- Guides the upright stem of a suction pad; 480 a year.
- It is welded to the flat side of a carrier, 17 mm from the stem's axis. Datum: the carrier's mid-height. The flat runs from -23 to +23 mm.
- The stem's 16 mm shank runs in a flanged bush above: 18 mm outside, 17 mm long overall, with a flange 24 mm across and 1 mm thick on its lower end.
- Lower down, a 25 mm tube on the stem runs in a plain bush, 28 mm outside and 12 mm long.
- A coil spring of 21.7 mm presses up on the flange. The tube surrounds it and rises to the flange at full travel.
- In a lift a 30 mm elastic ring presses on the top with up to 1.8 kN. The top is at +25 mm.
- Both bushes must stay in line after welding.

The distance to the carrier sets the outside: a 34 mm round touches its flat side exactly. It is turned from S355 bar, which welds well. It is 68 mm long, from -43 to +25 mm, so the two bushes sit at its ends and hold the stem as straight as the length allows.

Inside there are three steps. The seat at the foot is 12 mm deep, as long as its bush. The seat at the top is 17 mm long, 1 mm more than the bush needs above its flange. Between them a 26 mm pocket gives the 25 mm tube room to rise. All steps narrow upward, so both seats can be finished from below in one set-up after welding; otherwise the weld's pull would leave them out of line. Seats turned to full size at the start would have nothing left to finish. So before welding they are turned 1 mm smaller, to 27 and 17 mm (`guide_bore(0.5)`), and only afterwards bored to 28 and 18 mm. The program builds the guide as it goes to the welder.

The top is a flat ring that carries the elastic ring. At the foot, a bead of 37 mm by 3 mm runs round the outside.

CAD program (OpenSCAD, mm):

```openscad
// Stem guide, as turned before welding. The stem's axis is Z, and the carrier's mid-height is at Z = 155.

$fn = 96;

EDGE = 0.5;
GUIDE_D = 34;
GUIDE_FOOT = 112;
GUIDE_TOP = 180;
GUIDE_BEAD_D = 37;
GUIDE_BEAD_T = 3;
SPRING_POCKET = 26;
SPRING_TOP = 162;
BUSH_D = 18;
BUSH_FLANGE_T = 1;
LOWER_BUSH_D = 28;
LOWER_BUSH_LENGTH = 12;

LOWER_SEAT_TOP = GUIDE_FOOT + LOWER_BUSH_LENGTH;
GUIDE_CEILING = SPRING_TOP + BUSH_FLANGE_T;
GUIDE_OUTSIDE = [
    [GUIDE_D / 2 - EDGE, GUIDE_TOP],
    [GUIDE_D / 2, GUIDE_TOP - EDGE],
    [GUIDE_D / 2, GUIDE_FOOT + GUIDE_BEAD_T],
    [GUIDE_BEAD_D / 2 - EDGE, GUIDE_FOOT + GUIDE_BEAD_T],
    [GUIDE_BEAD_D / 2, GUIDE_FOOT + GUIDE_BEAD_T - EDGE],
    [GUIDE_BEAD_D / 2, GUIDE_FOOT + EDGE],
    [GUIDE_BEAD_D / 2 - EDGE, GUIDE_FOOT]
];

// From the foot up: the lower bush's seat, the spring's pocket and the upper bush's seat.
// Stock is what both seats keep, a side, for boring after welding.
function guide_bore(stock = 0) =
    let (lower = LOWER_BUSH_D / 2, upper = BUSH_D / 2)
    [
        [lower + EDGE, GUIDE_FOOT],
        [lower - stock, GUIDE_FOOT + EDGE + stock],
        [lower - stock, LOWER_SEAT_TOP],
        [SPRING_POCKET / 2, LOWER_SEAT_TOP],
        [SPRING_POCKET / 2, GUIDE_CEILING],
        [upper + EDGE, GUIDE_CEILING],
        [upper - stock, GUIDE_CEILING + EDGE + stock],
        [upper - stock, GUIDE_TOP]
    ];

module guide() {
    rotate_extrude()
        polygon(concat(GUIDE_OUTSIDE, guide_bore(0.5)));  // seats 27 and 17, bored to 28 and 18 after welding
}

guide();
```
